Each drive wheel of an indoor delivery robot trails on a rocker, and I need the pin it swings on. Measure from the rocker's middle. Two plastic bushes of 12 mm bore sit in the rocker from 9 to 21 mm on each side. Outside them stand two steel brackets, from 21.3 to 31.3 mm, also bored 12 mm. Each has an M4 tapped hole above its bore, so that the pin can be kept from turning. The pin must not wander endwise either: the tyre's flank passes 37.5 mm from the middle. The rocker swings 7.5 degrees each way. At worst it puts 200 N on the pin together with a tilting moment of 20 N m, because the wheel overhangs. Floors are mopped, and the bushes run dry. 2,000 a year.

The tilting moment governs. Over bracket centres 52.6 mm apart it gives 380 N, and half the direct load makes that 480 N. The bush's middle lies 11.3 mm inboard, so the pin bends with 5.4 N m. At 12 mm diameter that is 32 MPa, which is low for stainless 303. I choose that steel because it turns well, and wet floors and dry bushes rule out a pin that rusts.

Ground bar at 11.96 mm slides into the 12 mm bores and gives the bushes a smooth track. Only the ends are turned: faced, chamfered 0.8 mm and grooved to 11.5 mm for a standard circlip. The grooves start 31.6 mm from the middle, 0.3 mm outside the brackets, so the clips hold the pin without pinching. With 3 mm of metal beyond each groove the pin is 71.4 mm long. It ends 35.7 mm out, 1.8 mm short of the tyre's flank.

CAD program (build123d, mm):

```python
"""Pivot pin."""

from build123d import *

SIDES = (-1, 1)
GAP = 0.3
PIVOT_D = 12
PIVOT_PLAY = 0.04
CARRIER_W = 40
BUSH_FLANGE = 1
EAR_T = 10
EAR_Y = CARRIER_W / 2 + BUSH_FLANGE + GAP + EAR_T
CIRCLIP_GROOVE = (11.5, 1.1)
PIVOT_END = 3
CIRCLIP_Y = EAR_Y + GAP
PIVOT_L = 2 * (CIRCLIP_Y + CIRCLIP_GROOVE[1] + PIVOT_END)


def facing(point, normal, across=None):
    """A place at the point, with its z along the normal."""
    return Location(Plane(origin=point, x_dir=across, z_dir=normal))


def tube(outside, inside, length):
    with BuildPart() as sleeve:
        with BuildSketch():
            Circle(outside / 2)
            Circle(inside / 2, mode=Mode.SUBTRACT)
        extrude(amount=length)
    return sleeve.part


with BuildPart() as pin:
    Cylinder((PIVOT_D - PIVOT_PLAY) / 2, PIVOT_L)
    chamfer(pin.edges().filter_by(GeomType.CIRCLE), 0.8)
    with Locations(*[facing((0, 0, side * CIRCLIP_Y), (0, 0, side)) for side in SIDES]):
        add(tube(2 * PIVOT_D, *CIRCLIP_GROOVE), mode=Mode.SUBTRACT)

result = pin.part
```
